A control box on a fire robot must stay dry under strong hose jets, yet be opened for its fuses and plugs, and this is its lid. The box's rim is 240 × 190 mm with 5 mm corners. Eight blind M4 threads, 9 mm deep, lie at the corners and mid-sides of a 230 × 180 mm rectangle about the middle. Inside them runs a foam seal, 6 mm wide, on a step 2 mm below the rim's face; it must be pressed from 3 to 2 mm all round, with the lid down on the rim. The lid carries no equipment. Forty a year are wanted.

The lid's work is to stay flat between screws that are up to 115 mm apart, so that the seal is squeezed evenly. Stiffness grows with the cube of thickness: a 2 mm plate would bow eight times as far as one of 4 mm. I take 4 mm.

A flat laser-cut plate of 5052 aluminium needs no further shaping and stands the wet. It follows the rim's outline, so no edge sticks out for a jet to lift.

The eight holes are 4.5 mm, plain clearance for M4. They lie outside the seal, so water that creeps along a screw doesn't reach the inside. M4 × 10 screws leave 6 mm in the box's threads and can't reach their ends.

The part in build123d (millimetres):

```python
"""Box lid."""

import math
from build123d import *

CLEAR = {3: 3.4, 4: 4.5, 5: 5.5, 6: 6.6, 8: 9, 10: 11, 12: 13.5, 16: 18}
CONTROL_BOX = ((950, 20), (240, 190, 55), (224, 150))  # the box's place in the robot, its size, and the pattern of the screws in its base
BOX_WALL = 16
BOX_LID_T = 4
BOX_SEAL = (6, 3, 1)  # width, thickness, squeeze


def polygon(points, plane=Plane.XY):
    """A face through (u, v) corners; a third figure rounds that corner or, if negative, chamfers it."""
    flat, edges, ends = [Vector(p[:2]) for p in points], [], []
    for k, here in enumerate(flat):
        size = points[k][2] if len(points[k]) > 2 else 0
        back, on = (flat[k - 1] - here).normalized(), (flat[(k + 1) % len(flat)] - here).normalized()
        cut = size / math.tan(math.radians(back.get_angle(on)) / 2) if size > 0 else -size
        ends.append((here + back * cut, here + on * cut))
        if size:
            edges.append(Edge.make_tangent_arc(ends[k][0], -back, ends[k][1]) if size > 0 else Edge.make_line(*ends[k]))
    edges += [Edge.make_line(ends[k - 1][1], ends[k][0]) for k in range(len(flat)) if (ends[k - 1][1] - ends[k][0]).length > 1e-6]
    face = Face(Wire(edges))
    return plane * (face if face.normal_at().Z > 0 else -face)


def rectangle(length, width, radius=0):
    return [(u * length / 2, v * width / 2, *([radius] if radius else [])) for u, v in ((-1, -1), (1, -1), (1, 1), (-1, 1))]


BOX_L, BOX_W, BOX_H = CONTROL_BOX[1]
BOX_RIM = BOX_WALL - BOX_SEAL[0]
BOX_LID_SCREWS = [(u * (BOX_L - BOX_RIM) / 2, v * (BOX_W - BOX_RIM) / 2) for u in (-1, 0, 1) for v in (-1, 0, 1) if u or v]
BOX_OUTLINE = rectangle(BOX_L, BOX_W, BOX_RIM / 2)

with BuildPart() as lid:
    extrude(polygon(BOX_OUTLINE), amount=BOX_LID_T)
    with Locations(*BOX_LID_SCREWS):
        Hole(CLEAR[4] / 2)

result = lid.part
```
